A pepper mill's upright spindle carries torque from a gear down to a cone burr and slides 1.2 mm up or down from mid-setting to change the grind. Heights count from the cone's underside at mid-setting: the cone's 4.15 mm square socket runs from 4.4 to 10 mm over a 3.2 mm hole, with an M3 nut below; a fixed strap, its top at -1.7 mm, stops the spindle's lower end at the coarsest setting; bushes and gear with 4.15 mm square holes lie at 21 to 28 and 54 to 95 mm; a collar's socket, 4.25 mm square at its narrow end with 0.9 mm corner radii, spans 95 to 100 mm; and an M4 setting nut starts at 102 mm, with 9.6 mm of thread. Grinding takes 0.4 N m and a jam 4.2 N m, in dry pepper dust, and we need 10,000 a year at low cost.

Between the two nuts, every part that must turn with the spindle has a square hole, so I start from drawn 4 mm square bar and leave most of it as bought. It is 420 stainless, sawn to length, with a stud turned and threaded at each end: M3 below for the cone, M4 above for the setting nut. Each stud has a relief groove at its shoulder.

The jam decides the material. Shear is 4200 / (0.208 × 4³) = 315 MPa, equal to about 550 MPa in tension. That is close to what unhardened bar takes, so a jam test is needed. Hardening would add margin, but also cost and straightening.

The bar measures 5.4 mm across its corners and the collar's socket only about 5.26 mm at its narrow end. I turn the top 5 mm of the square down to 5 mm across the corners, with a taper below, so that it enters and slides.

The part in OpenSCAD (millimetres):

```openscad
// Spindle.

$fn = 96;

RING_Z = 3;
FINE_Z = 5.9;
SOCKET_Z = 4.4;
TRAVEL = 2.4;
SQUARE = 4;
SQUARE_EDGE = 0.3;
// from the cone's underside
SPINDLE_L = 108;
NOSE_Z = [93.5, 98.5];
NOSE_D = 5;
TAIL_Z = RING_Z + TRAVEL - FINE_Z;
// diameter, pitch and relief of the studs
M4 = [4, 0.7, 3];
M3 = [3, 0.5, 2.2];
RELIEF_W = 1.6;
LEAD_IN = 0.5;
eps = 0.01;

NOSE_STEPS = [
    [NOSE_D / 2 - 0.25, NOSE_Z[1]],
    [NOSE_D / 2, NOSE_Z[1] - 0.4],
    [NOSE_D / 2, NOSE_Z[0]],
    [NOSE_D / 2 + 1, NOSE_Z[0] - 1]
];

// Threaded end with its relief and lead-in.
module stud(shoulder, end, size = M4) {
    r = size[0] / 2;
    relief = size[2] / 2;
    way = end > shoulder ? 1 : -1;
    rotate_extrude()
        polygon([
            [0, shoulder - way * eps],
            [relief, shoulder - way * eps],
            [relief, shoulder + way * RELIEF_W],
            [r, shoulder + way * RELIEF_W],
            [r, end - way * LEAD_IN],
            [r - LEAD_IN, end],
            [0, end]
        ]);
}

module turning() {
    rotate_extrude()
        polygon(concat(
            [[NOSE_STEPS[0][0], NOSE_Z[1] + eps]],
            NOSE_STEPS,
            [[NOSE_STEPS[3][0], NOSE_Z[1] + eps]]
        ));
}

module spindle() {
    difference() {
        translate([0, 0, SOCKET_Z])
            linear_extrude(NOSE_Z[1] - SOCKET_Z)
                offset(r = SQUARE_EDGE)
                    offset(delta = -SQUARE_EDGE)
                        square(SQUARE, center = true);

        // the corners are turned down, to lead into the square holes and key the collar
        turning();
    }

    stud(NOSE_Z[1], SPINDLE_L, M4);
    stud(SOCKET_Z, TAIL_Z, M3);
}

spindle();
```
